Five tool carriages of a weeding robot slide along this beam, which rests on 90 mm wide feet centred 1700 mm either side of its middle, with posts behind it at ±660 and ±1700. On its front, at mid-height, lies a 25 mm wide rail bed with M5 screws every 60 mm from −1530 to 1530, and beyond it the end stops' M6 screws at ±1596 and ±1626. On top, a rack 25 mm wide has M6 screws at ±1440 and every 300 mm from −1200 to 1200, 42 mm behind the front face, and an M8 screw at the middle, 73 mm behind it, marks the home position. In work each carriage pushes the rail level with 0.5 kN, and a jammed tool with 5.1 kN; it works outdoors, and 24 beams are needed a year.

The push is level, so the beam should be deeper front to back than it is high. I take S355 hollow section 150 × 100 × 4 with the 150 lying level.

As a simple span of 3400 mm, with one jam and four working carriages all taken at its middle, it sees (5.1 + 4 × 0.5) kN × 3.4 m ÷ 4 = 6.0 kN m. Over a section modulus of about 80 cm³ that is 75 MPa.

Stock tube needs only sawing to 3500, which covers both feet with 5 mm to spare. Its surface is not straight enough for a rail, so the bed has to be levelled on it separately.

All screws go into threads in the 4 mm wall: 52 M5 for the rail, 11 M6 for the rack, four M6 for the stops and one M8 for the mark. They are drilled and tapped after welding, through the setting jig, so that welding can't pull them out of line. The bed's strip stays free of powder coat.

CAD program (CadQuery, mm):

```python
"""Lower row beam."""

import cadquery as cq

ARM_SPAN = 2850
ROW_BEAM = (150, 100, 4)
ROW_LENGTH = 3500
RAIL_BED = (25, 12)
RAIL_LENGTH = 3100
RAIL_PITCH = 60
BLOCK_HEIGHT = 30
RAIL_STATIONS = range(20 - RAIL_LENGTH // 2, RAIL_LENGTH // 2, RAIL_PITCH)
RACK_MODULE = 2
RACK_TEETH = 20
RACK_SCREWS, RACK_SCREW_BACK = (-1440, *range(-1200, 1201, 300), 1440), 12
PINION_R = RACK_MODULE * RACK_TEETH / 2
HOUSING = (240, 230)
BACK = HOUSING[1] / 2
SHIFT_Y = 167
SHIFT_SENSOR = (48, 230)


def tube(size, length):
    """A stock hollow section along x, its middle at the origin."""
    w, h, wall = size
    bore = cq.Workplane().box(length, w - 2 * wall, h - 2 * wall).edges("|X").fillet(wall)
    return cq.Workplane().box(length, w, h).edges("|X").fillet(2 * wall).cut(bore)


def both_sides(values):
    return [s * v for v in values for s in (-1, 1)]


RACK_Y, RAIL_Y = SHIFT_Y + PINION_R, BACK + BLOCK_HEIGHT
ROW_FACE = RAIL_Y + RAIL_BED[1]
ROW_BEAM_Y = ROW_FACE + ROW_BEAM[0] / 2
END_STOP = (30, 20)
OVERRUN = 3
END_STOP_SCREWS = (28, 58)
END_STOP_X = ARM_SPAN / 2 + HOUSING[0] / 2 + OVERRUN + END_STOP[1]


def make_lower_row_beam():
    face, top, wall = -ROW_BEAM[0] / 2, ROW_BEAM[1] / 2, ROW_BEAM[2]
    front = cq.Workplane("XZ", origin=(0, face, 0))
    upper = cq.Workplane("XY", origin=(0, 0, top))
    end_stops = both_sides([END_STOP_X + u for u in END_STOP_SCREWS])
    rack_y = RACK_Y + RACK_SCREW_BACK - ROW_BEAM_Y
    return (
        tube(ROW_BEAM, ROW_LENGTH)
        .cut(front.pushPoints([(x, 0) for x in RAIL_STATIONS]).circle(5 / 2).extrude(-wall))
        .cut(front.pushPoints([(x, 0) for x in end_stops]).circle(6 / 2).extrude(-wall))
        .cut(upper.pushPoints([(x, rack_y) for x in RACK_SCREWS]).circle(6 / 2).extrude(-wall))
        .cut(upper.pushPoints([(0, SHIFT_SENSOR[1] - ROW_BEAM_Y)]).circle(8 / 2).extrude(-wall))
    )


result = make_lower_row_beam()
```
